Each drive wheel of our hospital AGV turns on two 6004 bearings (20 × 42 × 12 mm) in one arm. I need the piece that keeps their outer rings apart.

The seat in the arm is 42 mm in bore and 36 mm deep, and ends at a shoulder. One bearing sits against the shoulder. The gearbox's spigot enters the open end by 3 mm and presses on the other. Between the inner rings a 26 mm sleeve turns with the axle, and nothing may touch its outside. It is 9 mm long, and the inner rings are clamped against its ends.

When a wheel scrubs sideways, up to 660 N passes along the axle's line. The place is dry and closed. We need 120 a year.

The length follows from the seat: 36 − 3 − 2 × 12 = 9 mm. That fills the seat only if both bearings are a full 12 mm wide. Each may be up to 0.12 mm narrower, so a 9 mm ring can be 0.24 mm too short, and the spigot then clamps nothing. The ring is therefore made 9.5 mm long, and I ask the sleeve's designer to lengthen the sleeve from 9 to 9.5 mm too. At assembly the two are faced together to the seat's measured depth, less the spigot and both bearings, plus 0.02 to 0.05 mm. In a seat of 36 mm that comes to between 9.02 and 9.29 mm. The spigot then presses both outer rings against the shoulder.

A plain ring turned from aluminium 6061-T6 does this. It stands still, so it needs no wear resistance. Its outside is 41.8 mm, which slides into the 42 mm seat by hand and leaves the locating to the bearings.

The bore is 35 mm. That stays 4.5 mm clear of the turning sleeve all round and leaves a wall of 3.4 mm under the outer rings. The ring's section is π/4 × (41.8² − 35²) = 410 mm², so 660 N gives 1.6 MPa. The clamping weighs more: the gearbox's four M6 screws pull about 7 kN each, and 28 kN through the ring gives 68 MPa. The alloy yields at about 275 MPa. The faces must be parallel, so both are turned. The length must match the sleeve's within 0.02 mm, or clamping both sets of rings loads the balls along the axle. The two diameters can be loose.

CAD program (build123d, mm):

```python
"""Outer spacer."""

from functools import cache
from math import radians, tan
from build123d import *

BEARING_D, BEARING_W = 42, 12  # 6004
GEARBOX_SPIGOT = 3
FACING = 0.5  # spare length, for facing to the measured seat and bearings at assembly


def rounded(points, radii):
    """Draws a line through the points into the open BuildLine, with a radius at each corner."""
    points = [Vector(*p[:2]) for p in points]
    here = points[0]
    for before, corner, after, radius in zip(points, points[1:], points[2:], radii):
        a, b = (before - corner).normalized(), (after - corner).normalized()
        reach = radius / tan(radians(a.get_angle(b)) / 2)
        if (corner + a * reach - here).length > 1e-6:
            Line(here, corner + a * reach)
        here = corner + b * reach
        if radius:
            TangentArc(corner + a * reach, here, tangent=-a)
    if (points[-1] - here).length > 1e-6:
        Line(here, points[-1])


def outline(points):
    """A face from corners (u, v) or (u, v, radius)."""
    start = [(a + b) / 2 for a, b in zip(points[0][:2], points[-1][:2])]
    with BuildSketch(mode=Mode.PRIVATE) as sketch:
        with BuildLine() as line:
            rounded([start, *points, start], [p[2] if len(p) > 2 else 0 for p in points])
        make_face(line.edges())
    return sketch.sketch


def turned(profile, place=Location(), mode=Mode.ADD):
    """Revolves (diameter, z) corners about the z axis of a place."""
    half = Plane.XZ * outline([(d / 2, *rest) for d, *rest in profile])
    revolve(place * half, Axis(place.position, Plane(place).z_dir), mode=mode)


def ring(bore, outside, high):
    with BuildPart() as part:
        turned([(bore, 0), (outside, 0), (outside, high), (bore, high)])
    return part.part


@cache
def make_outer_spacer():
    return ring(35, BEARING_D - 0.2, BEARING_W - GEARBOX_SPIGOT + FACING)


result = make_outer_spacer()
```
